We need the piece that closes the heel of a pedal's steel base and keeps falling grit off the cells and start switch inside.

Datum: the base's heel end, underside and mid-plane; y forward, z up. The base's sides are 77 mm apart inside and 80 mm outside. Their top edges rise forward at 25.5 degrees from z 26.6 at y 0 to about y 104. M4 screws enter each side at y 6.5, z 6 and 17, and thread into a loose 8 × 4 × 19 mm nut bar inside. Bottom flanges leave a 58 mm gap at the heel.

Two 16 mm rubber pads under the treadle land on top at x ±32, y 12.7, and carry up to 1,000 N when someone stands on the heel.

The switch, 20 × 10 × 6.4 mm and sealed to IP67, mounts against a face at x 36.35 with M2 screws at (y 27.8, z 30.5) and (36.3, 34.6). A screw head 6.4 mm across corners reaches it from above, square to the slope, at x 33.15, y 25.3.

Dusty workshop; 3,000 a year.

One piece can be wall, roof and switch mount at once. I cut it by laser from 2 mm S355, bend it three times and powder coat it.

The roof follows the 25.5 degree slope, so grit slides off, and widens to 80 mm to lie on the base's side edges. The pads land 6.5 mm from the sides' inner faces, so the standing load has only a short way to go in bending.

Two 13 mm flanges fit inside the base with 0.15 mm a side for the coat, and take the M4 screws through 4.5 mm holes. These start only 0.65 mm from the bends, which would pull them out of round, so they are drilled after bending and not cut by laser. The right flange runs on forward as the switch's seat. At 2 mm it takes an M2 thread, of which the screws fill four turns, so the switch needs no nuts. Those holes are tapped in a jig.

A 9 mm hole lets the screw head through with 1.3 mm to spare all round. It lies right over the switch, so grit that slides into it lands on the plunger. The roof doesn't keep that off: the switch stands it only because it is sealed, and an open one must not take its place. At the bottom, a 57.4 mm tongue fills the gap between the flanges.

The model, in OpenSCAD:

```openscad
// Heel panel.

$fn = 96;

T = 1.5;
PANEL_T = 2;
COATS = 0.15;  // room for the powder on two faces that meet
BEND = 0.8;  // inside radius, in thicknesses
OUT_R = (BEND + 1) * T;
CLEAR = 4.5;  // through hole, M4
BASE_W = 80;
HALF = BASE_W / 2;
FLANGE_END = 11;
PIVOT_Y = 122;
PIVOT_Z = 56.5;
PANEL_HALF = HALF - T - COATS;
PANEL_FLANGE = 13;
PANEL_SCREW_Y = 6.5;
PANEL_SCREW_Z = 11.5;
PANEL_PITCH = 11;
PANEL_SCREWS = [for (side = [-1, 1]) [PANEL_SCREW_Y, PANEL_SCREW_Z + side * PANEL_PITCH / 2]];
TILT = 25.5;
WEB_Z = 33;
PAD_H = 4;
ROOF_Z = WEB_Z - T - PAD_H;
ROOF_HEEL = -119;
ROOF_END = -8;
SWITCH_L = 20;
SWITCH_W = 6.4;
SWITCH_PITCH = 9.5;
PLUNGER_X = 2.5;
PLUNGER_FREE = 10.6;
PLUNGER_IN = 1.7;  // at rest: 1.4 mm of lift closes the contact, it opens again 1.2 before the heel pads land, and 1.6 is left for their give
START_X = PANEL_HALF - PANEL_T - SWITCH_W / 2;
START_Y = -94;
START_Z = 26;
START_HOLE = 9;
SWITCH_Y = START_Y + PLUNGER_X;
SWITCH_Z = START_Z + PLUNGER_IN - PLUNGER_FREE;
SWITCH_SCREWS = [for (side = [-1, 1]) [SWITCH_Y + side * SWITCH_PITCH / 2, SWITCH_Z]];
eps = 0.01;

// Where a point of the resting treadle lies on the base's side.
function on_base(y, z) = [
    PIVOT_Y + y * cos(TILT) - z * sin(TILT),
    PIVOT_Z + y * sin(TILT) + z * cos(TILT)
];

relief = (BEND + 1) * PANEL_T + 1;
crest = on_base(ROOF_END, ROOF_Z);
seat_end = SWITCH_Y + SWITCH_L / 2;
top = crest[1] - crest[0] * tan(TILT);
height = top - relief - OUT_R;
inner_z = top - PANEL_T * tan((90 - TILT) / 2);

function unit(v) = v / norm(v);

// Arc of radius r that rounds the corner between two neighbouring points.
function fillet(before, corner, after, r) =
    let (
        u = unit(before - corner),
        v = unit(after - corner),
        half_angle = acos(u * v) / 2,
        inward = unit(u + v),
        across = unit(v - u),
        centre = corner + inward * r / sin(half_angle),
        sweep = 90 - half_angle,
        steps = ceil($fn * sweep / 180)
    )
    [for (i = [0 : steps])
        let (a = sweep * (2 * i / steps - 1))
        centre + r * (across * sin(a) - inward * cos(a))];

// Outline with a radius for each corner, 0 for a sharp one.
function rounded(points, radii) =
    let (n = len(points))
    [for (i = [0 : n - 1])
        each (radii[i] == 0
            ? [points[i]]
            : fillet(points[(i + n - 1) % n], points[i], points[(i + 1) % n], radii[i]))];

// Rectangle from y = 0, centred on x, with its own radius at each end.
module plate(width, depth, near_r, far_r) {
    polygon(rounded(
        [[-width / 2, 0], [width / 2, 0], [width / 2, depth], [-width / 2, depth]],
        [near_r, near_r, far_r, far_r]
    ));
}

// A profile drawn in y and z, extruded along x.
module along_x(start, end) {
    translate([start, 0, 0])
        rotate([90, 0, 90])
            linear_extrude(height = end - start)
                children();
}

// A body drawn in the treadle's frame, moved to where the treadle rests.
module tilted() {
    translate([0, PIVOT_Y, PIVOT_Z])
        rotate([TILT, 0, 0])
            children();
}

// face and side flanges
module panel() {
    translate([0, 0, OUT_R])
        linear_extrude(height = height)
            difference() {
                plate(2 * PANEL_HALF, PANEL_FLANGE, (BEND + 1) * PANEL_T, 0);
                translate([0, PANEL_T])
                    plate(2 * (PANEL_HALF - PANEL_T), PANEL_FLANGE, BEND * PANEL_T, 0);
            }
}

// the right flange runs on as the start switch's seat
module seat() {
    along_x(PANEL_HALF - PANEL_T, PANEL_HALF)
        difference() {
            polygon(rounded(
                [
                    [PANEL_FLANGE - eps, OUT_R],
                    [PANEL_FLANGE, OUT_R],
                    on_base(seat_end, SWITCH_Z - 5),
                    on_base(seat_end, SWITCH_Z + 7),
                    [PANEL_FLANGE, top - relief],
                    [PANEL_FLANGE - eps, top - relief]
                ],
                [0, 0, 2, 2, 0, 0]
            ));
            for (screw = SWITCH_SCREWS)
                translate(on_base(screw[0], screw[1]))
                    circle(r = 1);  // M2
        }
}

module roof() {
    along_x(-(PANEL_HALF - relief), PANEL_HALF - relief)
        polygon(rounded(
            [
                crest,
                [0, top],
                [0, T + 0.5],
                [PANEL_T, T + 0.5],
                [PANEL_T, inner_z],
                on_base(ROOF_END, ROOF_Z - PANEL_T)
            ],
            [0, (BEND + 1) * PANEL_T, 0, 0, BEND * PANEL_T, 0]
        ));
}

// tongue between the base's flanges
module tongue() {
    width = BASE_W - 2 * FLANGE_END - 0.6;
    translate([-width / 2, 0, 0.2])
        cube([width, PANEL_T, OUT_R]);
}

// the roof widens to lie on the base's sides
module wide_roof() {
    tilted()
        translate([0, ROOF_HEEL, ROOF_Z - PANEL_T])
            linear_extrude(height = PANEL_T)
                plate(BASE_W, ROOF_END - ROOF_HEEL, 1, 2);
}

// the setting screw meets the switch here
module start_hole() {
    tilted()
        translate([START_X, START_Y, ROOF_Z - PANEL_T - eps])
            cylinder(d = START_HOLE, h = PANEL_T + 2 * eps);
}

module panel_holes() {
    along_x(-PANEL_HALF - eps, PANEL_HALF + eps)
        for (screw = PANEL_SCREWS)
            translate(screw)
                circle(d = CLEAR);
}

difference() {
    union() {
        panel();
        seat();
        roof();
        tongue();
        wide_roof();
    }
    start_hole();
    panel_holes();
}
```
